A flexible heater is drawn round a mug by its two edges. One edge moves; this part holds the other still.

- It spans 133 mm between two side plates, held by one M5 screw at each end that reaches 8 mm in.
- The heater's flange, 110 mm long, lies on its front face under a strip, 1.5 mm together. Four M4 x 10 screws pass through them, 17 and 50 mm either side of the middle.
- The pull is 600 N, towards the back and spread along the flange, with a twist of 10 Nm about the part's length.
- A second cross member lies parallel, 39 mm behind, centre to centre. Two 6 mm steel dowel pins, 40 mm long and tapped M4 in one end, can link the two, in line with the outer screws.
- 3,000 a year.

The pull alone is modest: about 57 MPa at the inner screw holes of a 12 mm square bar, within what 6061-T6 aluminium bears for long. The twist decides the design. Each end would have to hold 5 Nm by the friction of one M5 screw, which gives only about 3 Nm.

So the dowel pins become arms. Each sits in a socket 6.1 mm wide and 8 mm deep, drilled from the back. The outer flange screws pass through 4.5 mm holes in the web that remains, enter the pins' threads and draw them tight to the bottom. One screw thus holds both flange and pin. The pins then lean on the member behind with about 140 N each.

The inner screws have M4 threads tapped right through. The sockets stop just short of the M5 end holes. The bar is sawn, drilled and tapped in a jig, and powder coated with its threads and sockets masked: a coat of 0.06 mm or more on each wall would use up the 0.1 mm of play that the pins have.

CAD program (OpenSCAD, mm):

```openscad
// Heater bar. The inner strip screws are tapped into it; the outer ones pass through and draw the stay pins into their sockets.

$fn = 96;

BAR = 12;
BAR_R = 1;
SPAN = 133;
END_HOLE = [5, 9.5, 11];  // thread, its depth, depth of the drill
DRILL_CONE = 0.6;  // a drill's point, per mm of radius
PITCH = 0.8;  // M5
CLEAR = 4.5;  // M4
STAY_Y = [-50, 50];
STRIP_Y = [-17, 17];
STAY_SOCKET = [6.1, 8];  // diameter, depth
eps = 0.01;

// The room of a blind tapped hole, from z = 0 down.
module tapped(d, thread, depth) {
    core = (d - PITCH) / 2;
    rotate_extrude()
        polygon([
            [0, eps], [d / 2, eps], [d / 2, -thread], [core, -thread],
            [core, -depth], [0, -depth - DRILL_CONE * core]
        ]);
}

// A blind drilled hole with its point, from z = 0 down.
module socket(d, depth) {
    rotate_extrude()
        polygon([
            [0, eps], [d / 2, eps], [d / 2, -depth],
            [0, -depth - DRILL_CONE * d / 2]
        ]);
}

module tie_bar() {
    difference() {
        rotate([90, 0, 0])
            linear_extrude(height = SPAN, center = true)
                offset(r = BAR_R)
                    offset(delta = -BAR_R)
                        square(BAR, center = true);
        for (m = [0, 1])
            mirror([0, m, 0])
                translate([0, SPAN / 2, 0])
                    rotate([-90, 0, 0])
                        tapped(END_HOLE[0], END_HOLE[1], END_HOLE[2]);
    }
}

module cross_holes(d, places) {
    for (y = places)
        translate([0, y, 0])
            rotate([0, 90, 0])
                cylinder(d = d, h = BAR + 2 * eps, center = true);
}

difference() {
    tie_bar();
    cross_holes(4, STRIP_Y);
    cross_holes(CLEAR, STAY_Y);
    for (y = STAY_Y)
        translate([BAR / 2, y, 0])
            rotate([0, 90, 0])
                socket(STAY_SOCKET[0], STAY_SOCKET[1]);
}
```
